- Outer case of a round wall clock, copper-coloured, seen from front and side. It holds the front glass and hangs on the works.
- Datum: clock axis, z = 0 on the dial's front, plus toward the viewer. The wall is at z = −40.
- Glass: 570 mm across its foam edging, front face at z = 50.4. A foam ring on it, radius 277 to 283, must be squeezed to 4 mm and hidden.
- The dial shows out to radius 267.5.
- Glass and dial (577 mm across) go in from the back.
- Six tabs, 60° apart and 14 mm wide, stand at radius 290.3. Below them, toes reach out to radius 297.3 and press toward the wall at z = −39.4, with 70 N each.
- Proof load: 180 N downward.
- Room: 670 mm across, 110 mm from the wall. Mass at most 1.3 kg.
- Dry rooms. 5,000 a year.

The case needs a ledge in front for the foam and one behind for the tabs, with no seam in view. I spin it from 0.6 mm DC01 steel and paint it. That gives about 1.1 kg; 0.8 mm would exceed the mass limit.

The bezel's inner face lies at z = 54.4, which leaves the foam its 4 mm. Its opening, radius 272, shows the dial and hides the foam. The lip turns back at 35° and stays clear of the glass. Inside, the bezel's radius is 285.4, so the edged glass has 0.4 mm all round.

The band's inner radius is 290.4, so the tabs centre it within 0.1 mm. Behind, the skirt widens to radius 300 to make room for the toes. A flat flange turns in to radius 292: the dial passes it by 3.5 mm, and each toe overlaps it by 5.3 mm. The flare has a 6 mm radius outside; the remaining corners have 2.5 mm on their convex side, gentle enough for a spinning roller.

The part in CadQuery (millimetres):

```python
"""Rim."""

from math import radians, tan
import cadquery as cq

RIM_R, RIM_T, RIM_CORNER = 300, 0.6, 2.5
OPENING_R, BEZEL_R, BAND_R = 272, 286, 291
FRONT_Z, STEP_Z, FLARE_Z, BACK_Z = 55, 46, -26, -40
FLARE_R, LIP_W, LIP_ANGLE = 6, 3.5, 35
BACK_FLANGE = 8  # it lies flat on the wall, and the tabs hook under it


def rim_line(inset):
    """The rim's section from the opening to the back edge, so far under its outer face: (point, corner radius)."""
    slope = radians(LIP_ANGLE)
    bezel, band, skirt = BEZEL_R - inset, BAND_R - inset, RIM_R - inset
    front, step, flare, back = FRONT_Z - inset, STEP_Z - inset, FLARE_Z - inset, BACK_Z + inset
    convex, concave = RIM_CORNER - inset, RIM_CORNER - RIM_T + inset
    lip = LIP_W + inset * tan(slope / 2)
    points = [(OPENING_R, front - lip * tan(slope)), (OPENING_R + lip, front), (bezel, front), (bezel, step), (band, step),
              (band, flare), (skirt, flare), (skirt, back), (RIM_R - BACK_FLANGE, back)]
    radii = [0, convex, convex, concave, convex, FLARE_R + inset, convex, convex, 0]
    return [(cq.Vector(*point), radius) for point, radius in zip(points, radii)]


outside, inside = rim_line(0), rim_line(RIM_T)
section = outside + inside[::-1]

profile = cq.Workplane("XZ").moveTo(section[0][0].x, section[0][0].y)
for (before, _), (corner, radius), (after, _) in zip(section, section[1:], section[2:]):
    if radius == 0:
        profile = profile.lineTo(corner.x, corner.y)
        continue
    to_before, to_after = (before - corner).normalized(), (after - corner).normalized()
    setback = radius / tan(to_before.getAngle(to_after) / 2)
    start, end = corner + to_before * setback, corner + to_after * setback
    profile = profile.lineTo(start.x, start.y).tangentArcPoint((end.x, end.y), relative=False)

result = (
    profile.lineTo(section[-1][0].x, section[-1][0].y)
    .close()
    .revolve(360, (0, 0, 0), (0, 1, 0))
)
```
